Background: this part forms the top of a robot's pedestal and carries the robot. Datum: the centre of its upper face, X forward, Y left.

- Above: a cast base with a flat sole, 364 mm square. Four M16 screws on a 300 mm square reach 25 mm below the datum face. Two 12 mm dowels at (160, −110) and (−110, 160) reach 18 mm below it.
- Below: a 350 mm square tube with 6 mm wall, welded on. Nothing inside the tube can be reached afterwards.
- The robot weighs 180 kg and overturns with 1,250 N·m in work. When it hits a stop, it briefly overturns with 4,500 N·m or twists with 5,400 N·m.
- The seat must be flat after cutting.
- Needed: 400 a year.

The screws come down inside the closed column, where nobody can hold a nut, so the plate itself must carry the threads. That sets its thickness. An M16 thread 30 mm deep needs a drilled hole of about 38 mm with its tip. Standard 50 mm plate, ground to 49.6 mm, leaves 11 mm beneath.

S235 welds readily to the tube. The blank is flame-cut, then ground flat for the sole, drilled and tapped in a jig. The worst screw sees 4,500 / 0.424 m = 10.6 kN, which is small for M16.

At 450 mm square the plate shows 43 mm all round the sole and overhangs the column by 50 mm, which leaves room for the weld. A 240 mm hole in the middle takes out 18 kg and stays well clear of the threads. The dowel holes are reamed 20 mm deep. Cut edges are chamfered 1 mm.

CAD program (CadQuery, mm):

```python
"""Pedestal top. Z = 0 is its lower face; the datum, the centre of its upper face, lies at Z = 49.6."""

import cadquery as cq


def corners_of(length, width, centre=(0, 0)):
    """The four corners of a rectangle."""
    return [(centre[0] + i * length / 2, centre[1] + j * width / 2) for i, j in ((1, 1), (-1, 1), (-1, -1), (1, -1))]


PITCH = {3: 0.5, 4: 0.7, 5: 0.8, 6: 1.0, 8: 1.25, 10: 1.5, 12: 1.75, 16: 2.0}
TAP_DRILL = {3: 2.5, 4: 3.3, 5: 4.2, 6: 5.0, 8: 6.8, 10: 8.5, 12: 10.2, 16: 14.0}
TOP_W = 450
TOP_T = 49.6
TOP_HOLE = 240
PLATE_EDGE = 1  # chamfer on every cut edge of the plate
BASE_BOLTS = corners_of(300, 300)
BASE_DOWELS, BASE_DOWEL_D = [(160, -110), (-110, 160)], 12


def turned(profile):
    """A profile of (radius, height) revolved about Z."""
    return cq.Workplane("XZ").polyline(profile).close().revolve(360, (0, 0), (0, 1))


def drilled(d, depth):
    """A drilled hole."""
    r = d / 2
    return turned([(0, -depth - 0.36 * r), (r, -depth), (r, 0.2), (0, 0.2)])


def tapped(m, depth):
    """A metric thread; its drill goes three pitches further."""
    r, core = m / 2, TAP_DRILL[m] / 2
    drill_depth = depth + 3 * PITCH[m]
    return turned([(0, -drill_depth - 0.36 * core), (core, -drill_depth), (core, -depth), (r, -depth), (r, 0.2), (0, 0.2)])


TOP_HOLES = [
    (tapped(16, 30), BASE_BOLTS),  # base bolts
    (drilled(BASE_DOWEL_D, 20), BASE_DOWELS),  # dowel holes, reamed
]

top = (
    cq.Workplane("XY")
    .rect(TOP_W, TOP_W)
    .extrude(TOP_T)
    .edges("|Z")
    .fillet(4)
    .faces(">Z")
    .workplane(origin=(0, 0, TOP_T))
    .hole(TOP_HOLE)
    .faces("|Z")
    .edges()
    .chamfer(PLATE_EDGE)
)

for cutter, points in TOP_HOLES:
    for x, y in points:
        top = top.cut(cutter.translate((x, y, TOP_T)))

result = top
```
